Along each side of a survey boat, hull and deck meet edge to edge in one plane. Something inside has to bridge that joint and take the pull of the lifting handles.

Requirements, with x aft from the stem head, y from the centreline and z up from the bottom:
- The shells are 3 mm plastic and meet at z 260. The deck's inside at z 267 is at about y 368 amidships (x 800) and y 376 at x 1100.
- The part is bonded into the deck first, then comes down into the hull.
- It rests on ledges at z 251.9 in bulkheads at x 560 to 564 and x 1455 to 1460.
- Neighbouring strips end at x 542 and begin at x 1478; leave 3 mm to each, as the deck shrinks.
- Two handle supports, each 139 mm long, are bonded on top at x 725 and 1348. Each pulls up with 300 N.
- Foam blocks reach out to y 350 between x 1005 and 1455.
- 80 a year, for both sides.

The shells touch only on their 3 mm edges, so the joint needs a lap inside. A strip of 15 mm ABS sheet gives it: from the ledges at z 251.9 to 266.9, with 8 mm in the hull and 7 mm in the deck. If only the length under one handle support works, the bond to the hull carries 300 / (139 × 8) = 0.27 MPa.

ABS this thick melts and chars under a laser and gives off toxic fumes, so the strip is routed. It is cut flat to the curve of the deck's side, so nothing has to be bent or held in shape while the adhesive sets. It is about 17 mm wide amidships, which gives the handle supports a shelf and stays clear of the foam.

It runs from x 545 to 1475 in one length, past both bulkheads, and leaves the 3 mm gaps. Top and bottom are alike, so the same piece turned over fits the other side.

The part in OpenSCAD (millimetres):

```openscad
// Side gunwale. X and Y are the boat's; Z = 0 is the strip's underside, at z 251.9 in the boat.

$fn = 96;

LENGTH = 1600;
HALF_BEAM = 381;
QUARTER = 374;
ENTRY = 1150;
CORNER = 16;
SHEER = 260;
WALL = 3;
STATIONS = [0, 4, 16, 45, 110, 192, 290, 420, 590, 750, 900, 1100, 1300, 1460];
// z, stem, stern, set_in, quarter_in, nose
DECK_LINES = [
    [260, 0, 1600, 0, 0, 5],
    [300, 47, 1580, 7, 9, 42],
    [330, 298, 1548, 33, 36, 176],
    [350, 425, 1516, 70, 73, 159],
    [360, 530, 1488, 98, 100, 115],
    [360, 590, 1464, 112, 114, 95]
];
FORE_X = 560;
AFT_X = 1455;
GUNWALE = 15;
STRIP_ENDS = [FORE_X - 15, AFT_X + 20];
STERN_STRIP_IN = 22;
SIDE_STRIP = SHEER + 6.9;
SPLINE_STEPS = 32;  // facets between two stations

function half_breadth(x) =
    HALF_BEAM * (1 - pow(max(0, 1 - (x + 5) / ENTRY), 3.2))
    - (HALF_BEAM - QUARTER) * pow(max(0, x - 1100) / 500, 2);

// One side of a level line, from the stem round the quarter to the middle of the transom.
function round_the_boat(side, z, stern, quarter) =
    let (r = CORNER)
    [for (p = concat(side, [
        [stern - 3 * r, quarter + 0.6],
        [stern - 1.5 * r, quarter],
        [stern - 0.38 * r, quarter - 0.38 * r],
        [stern, quarter - 1.5 * r],
        [stern, quarter - 3 * r],
        [stern, quarter / 2],
        [stern, 0]
    ])) [p[0], p[1], z]];

function deck_line(z, stem, stern, set_in, quarter_in, nose) =
    let (side = [for (station = STATIONS)
        let (x = stem + station / LENGTH * (stern - stem))
        [x, (half_breadth(x) - set_in - (quarter_in - set_in) * pow(station / LENGTH, 4))
            * sqrt(1 - pow(max(0, 1 - (x - stem) / nose), 2))]])
    round_the_boat(side, z, stern, half_breadth(stern) - quarter_in);

lines = [for (d = DECK_LINES) deck_line(d[0], d[1], d[2], d[3], d[4], d[5])];

// Point i of the deck, faired through its control lines; v runs from the sheer up.
function level(i, v) =
    let (comb = [1, 5, 10, 10, 5, 1])
    [for (k = [0:5]) comb[k] * pow(v, k) * pow(1 - v, 5 - k)]
    * [for (line = lines) line[i]];

// The same point on the inside of the wall.
function skin(i, v, inset) =
    let (
        p = level(i, v),
        back = p - level(i - 1, v),
        on = level(i + 1, v) - p,
        up = level(i, v + 0.001) - p,
        normal = cross(back / (back * back) + on / (on * on), up)
    )
    p + normal / norm(normal) * inset;

// Where the inside of the deck reaches a height, found by halving.
function at_height(i, z, low = 0, high = 0.5, n = 30) =
    let (v = (low + high) / 2, p = skin(i, v, WALL))
    n == 0 ? [p[0], p[1]]
    : p[2] < z ? at_height(i, z, v, high, n - 1)
    : at_height(i, z, low, v, n - 1);

// Running length along a row of points.
function chords(p) =
    [for (i = 0, s = 0; i < len(p);
        s = s + (i + 1 < len(p) ? norm(p[i + 1] - p[i]) : 0), i = i + 1) s];

// Slope at point a of the cubic through four points.
function end_slope(t, p, a, b, c, d) =
    let (
        ab = (p[b] - p[a]) / (t[b] - t[a]),
        bc = (p[c] - p[b]) / (t[c] - t[b]),
        cd = (p[d] - p[c]) / (t[d] - t[c]),
        abc = (bc - ab) / (t[c] - t[a]),
        bcd = (cd - bc) / (t[d] - t[b]),
        abcd = (bcd - abc) / (t[d] - t[a])
    )
    ab + abc * (t[a] - t[b]) + abcd * (t[a] - t[b]) * (t[a] - t[c]);

// Slopes that keep the curvature continuous, by relaxation.
function slopes(t, p, m, n = 45) =
    n == 0 ? m
    : slopes(t, p, [for (i = [0:len(p) - 1])
        i == 0 || i == len(p) - 1 ? m[i]
        : let (g = t[i] - t[i - 1], h = t[i + 1] - t[i])
          (3 * (h / g * (p[i] - p[i - 1]) + g / h * (p[i + 1] - p[i]))
            - h * m[i - 1] - g * m[i + 1]) / (2 * (g + h))
    ], n - 1);

// Cubic spline through the points p at the parameters t.
function spline(t, p) =
    let (
        e = len(p) - 1,
        m = slopes(t, p, [for (i = [0:e])
            i == 0 ? end_slope(t, p, 0, 1, 2, 3)
            : i == e ? end_slope(t, p, e, e - 1, e - 2, e - 3)
            : (p[i + 1] - p[i - 1]) / (t[i + 1] - t[i - 1])])
    )
    concat([for (i = [0:e - 1], j = [0:SPLINE_STEPS - 1])
        let (s = j / SPLINE_STEPS, r = 1 - s, h = t[i + 1] - t[i])
        r * r * (1 + 2 * s) * p[i] + s * s * (1 + 2 * r) * p[i + 1]
        + h * s * r * (r * m[i] - s * m[i + 1])
    ], [p[e]]);

// The inner edge of the joint strip.
function strip_edge(x) = half_breadth(x) - GUNWALE - 6 - 1200 / pow(x, 1.1);

// The inside of the deck at a height, along one side.
function waterline(z) =
    let (steps = chords(lines[0]), last = len(lines[0]) - 2)
    spline([for (i = [1:last]) steps[i]], [for (i = [1:last]) at_height(i, z)]);

function inside_line() =
    let (p = concat([[42, 0]],
        [for (i = [4:len(STATIONS) - 1]) [STATIONS[i], strip_edge(STATIONS[i])]],
        [[LENGTH - STERN_STRIP_IN, strip_edge(LENGTH - STERN_STRIP_IN)]]))
    spline(chords(p), p);

// The part of a curve that runs a little past both ends of the strip.
function stretch(curve, x0, x1, past = 20) =
    [for (p = curve) if (p[0] > x0 - past && p[0] < x1 + past) p];

// A length of the joint strip that lies half in the hull and half in the deck.
module gunwale(x0, x1, top) {
    outside = stretch(waterline(top), x0, x1);
    inside = stretch(inside_line(), x0, x1);

    linear_extrude(height = GUNWALE)
        intersection() {
            polygon(concat(outside, [for (i = [len(inside) - 1:-1:0]) inside[i]]));
            translate([x0, 0])
                square([x1 - x0, LENGTH]);
        }
}

gunwale(STRIP_ENDS[0], STRIP_ENDS[1], SIDE_STRIP);
```
